The upper bay of a hotel robot closes with two leaves; this is the left one. Heights are from the top of the bar below the bay, sideways distances from the middle seam, depths from the front skin at the seam.

- The body's front is slightly cambered and rounds off at its corner. The leaf continues that surface.
- Fixed jamb at 157; top cover's edge at height 225.
- A camera housing reaches 57 from the middle, from height 142 up. An oval window on the bar rises to height 10 and reaches 40 sideways.
- Steel carrier behind, from 63 to 104 sideways: face at depth 13, screws at 70 and 96 sideways, at heights 43 and 183.
- The bay's rim, at depth 21, stops the shut leaf. It is 3 wide, with its outer edges at 140 sideways and at heights 21.6 (the floor) and 207. Links move under the bay's floor and should be hidden.
- Guests push and pull it by hand.
- No visible fasteners.
- The shop works sheet metal; mouldings are bought, from tools without slides.
- 2,000 a year.

Matching the body's skin asks for a moulding: white ABS with a 3 mm wall, gated on the upper edge.

The outline follows its neighbours. Half the 2 mm seam is left at the middle, 2 round the camera housing and the oval window, and 3 at the jamb, where the moving leaf needs more. The housing takes away the upper inner corner.

Four posts, 6 mm at the tip, run back to the carrier. Their 2.3 holes take small tapping screws from behind, so none shows.

Three thicker posts, 10 across and hollow, end 1.5 short of the bay's rim and take rubber buffers. Three points always sit firmly. A push between them goes into the rim; elsewhere, and most of all near the upper inner corner, which has no post, the links share it.

A thin ledge inside, 1.3 thick, continues the bay's floor up to the leaf and covers the links while the leaf is shut. When it opens, they come out in front of the bay and can be seen, so they are hidden only behind a shut leaf. That misses the brief, and no change to the leaf cures it: the door needs a drive whose links stay inside the body. The ledge is interrupted where the carrier passes. Posts and ledge all point to the rear and are drafted, so the mould opens in one line.

CAD program (FreeCAD, mm):

```python
"""Upper left leaf. The origin is on the floor under the robot's middle; the brief's heights start at z = 667, and its depths at y = -188."""

import math

import FreeCAD as App
import Part
from FreeCAD import Vector

WALL = 3  # the large moulded covers
GAP, JAMB_GAP = 2, 3  # round the door leaves
SIDES = (1, -1)  # the robot faces -y, so its left is +x
BASE_R = 250
SQUARE_PLAN = (197, 188, 133, 124, 58)
HALF_D = SQUARE_PLAN[1]
FLARE_Z = 622  # the body is square from here up
RIM_Z = 892  # the line where the cap meets the body
DOOR_HALF = 156
BELT_Z, BELT_H = 658, 18  # light belt
OVAL_W = 80
OVAL_H = 38
POD_HALF, POD_Z, POD_BACK = 58, 808, -144  # camera pod between the upper leaves
TIER = (666, 878)  # the upper bay's deck, and the underside of its upper crank
LINER_HALF = 140
LINER_Y0 = -167
LINER_LIFT, LINER_DROP = 22.6, 4  # room for the links under and over it
CARRIER_T, CARRIER_Y, CARRIER_X0, CARRIER_X1 = 3, -172, 63, 104
LEAF_SCREWS = [(x, z) for z in (710, 850) for x in (70, 96)]  # the carrier's holes are wider than the screws, to set the seams
BUFFER = (10, 1.5)


def tan(a):
    return math.tan(math.radians(a))


def rods(d, a, b, points, draft):
    """Round bosses along y from level a to b, d across at a and wider toward b by the draft."""
    h = abs(b - a)
    return [Part.makeCone(d / 2, d / 2 + h * tan(draft), h, Vector(x, a, z), Vector(0, b - a, 0)) for x, z in points]


def slab(xs, ys, zs):
    return Part.makeBox(xs[1] - xs[0], ys[1] - ys[0], zs[1] - zs[0], Vector(xs[0], ys[0], zs[0]))


def plan(sizes, inset, z):
    """A level section of the body: four cambered sides and four corners, all tangent."""
    a, b, cx, cy, r = sizes
    side, end = (((p - c) ** 2 + d**2 - r**2) / (2 * (p - c - r)) - r for p, c, d in ((a, cx, cy), (b, cy, cx)))
    first, last = math.asin(cy / side), math.acos(cx / end)
    p, m, q = ((cx + (r - inset) * math.cos(t), cy + (r - inset) * math.sin(t)) for t in (first, (first + last) / 2, last))
    arcs = []
    for s in SIDES:
        arcs.append([(s * p[0], -s * p[1]), (s * (a - inset), 0), (s * p[0], s * p[1])])
        arcs.append([(s * x, s * y) for x, y in (p, m, q)])
        arcs.append([(s * q[0], s * q[1]), (0, s * (b - inset)), (-s * q[0], s * q[1])])
        arcs.append([(-s * x, s * y) for x, y in (q, m, p)])
    edges = [Part.Arc(*[Vector(x, y, z) for x, y in arc]).toShape() for arc in arcs]
    return Part.Face(Part.Wire(edges))


def column(inset=0, z0=FLARE_Z, z1=1000):
    """The square part of the body, solid."""
    return plan(SQUARE_PLAN, inset, z0).extrude(Vector(0, 0, z1 - z0))


def oval(grow, y0, y1):
    ellipse = Part.Ellipse(
        Vector(OVAL_W / 2 + grow, y0, BELT_Z),
        Vector(0, y0, BELT_Z + OVAL_H / 2 + grow),
        Vector(0, y0, BELT_Z),
    )
    return Part.Face(Part.Wire([ellipse.toShape()])).extrude(Vector(0, y1 - y0, 0))


def pod_section(grow, y):
    """The pod's outline at depth y, with round lower corners; its top is above the leaf."""
    x, cx, cz, r = POD_HALF + grow, POD_HALF - 9, POD_Z + 9, 9 + grow
    k = r * math.sqrt(0.5)
    top = POD_Z + 119
    a, b = Vector(-x, y, top), Vector(-x, y, cz)
    c, d = Vector(-cx, y, cz - r), Vector(cx, y, cz - r)
    e, f = Vector(x, y, cz), Vector(x, y, top)
    curves = [
        Part.LineSegment(a, b),
        Part.Arc(b, Vector(-cx - k, y, cz - k), c),
        Part.LineSegment(c, d),
        Part.Arc(d, Vector(cx + k, y, cz - k), e),
        Part.LineSegment(e, f),
        Part.LineSegment(f, a),
    ]
    return Part.Wire([curve.toShape() for curve in curves])


def pod_block(grow=0):
    y0 = -HALF_D - 2
    draft = (POD_BACK - y0) * tan(0.6)
    return Part.makeLoft([pod_section(grow, y0), pod_section(grow + draft, POD_BACK)], True, True)


def leaf_rests():
    """Where the shut leaf's three posts bear on the liner's rim."""
    z0, z1 = TIER[0] + LINER_LIFT, TIER[1] - LINER_DROP
    rim = LINER_HALF - WALL / 2
    return [(18, z0 + WALL / 2), (rim, z0 + 30), (rim, z1 - 30)]


def ledge_section(z, grow, y):
    x0, x1 = -grow, LINER_HALF + grow
    z0, z1 = z - 1.3 / 2 - grow, z + 1.3 / 2 + grow
    return Part.makePolygon([Vector(x0, y, z0), Vector(x1, y, z0), Vector(x1, y, z1), Vector(x0, y, z1), Vector(x0, y, z0)])


def leaf():
    zs = (BELT_Z + BELT_H / 2 + GAP, RIM_Z - 1)
    screw_y, rest_y = CARRIER_Y - CARRIER_T, LINER_Y0 - BUFFER[1]
    rests = leaf_rests()

    posts = rods(6, screw_y, -BASE_R, LEAF_SCREWS, 0.6)
    posts += rods(BUFFER[0], rest_y, -BASE_R, rests, 0.6)

    # a ledge closes the floor between liner and leaf, over the links
    z = rests[0][1]
    ledge = Part.makeLoft([ledge_section(z, 0, rest_y), ledge_section(z, 70 * tan(0.5), rest_y - 70)], True, True)
    ledge = ledge.cut(slab((CARRIER_X0 - 1.5, CARRIER_X1 + 1.5), (screw_y - 0.5, 0), zs))

    door = ledge.multiFuse(posts).common(column(WALL / 2))
    holes = rods(2.3, screw_y, -BASE_R, LEAF_SCREWS, -0.5)
    holes += rods(BUFFER[0] - 4, rest_y, -BASE_R, rests, -0.5)
    for hole in holes:
        door = door.cut(hole)

    skin = column().cut(column(WALL))
    skin = skin.common(slab((GAP / 2, BASE_R), (-BASE_R, 0), zs))
    door = door.fuse(skin)
    jamb_x = DOOR_HALF - GAP / 2 + GAP - JAMB_GAP
    door = door.common(slab((GAP / 2, jamb_x), (-BASE_R, -140), zs))
    door = door.cut(oval(GAP, -150, -BASE_R))
    door = door.cut(pod_block(GAP / 2))
    return door.removeSplitter()


result = leaf()
Part.show(result)
```
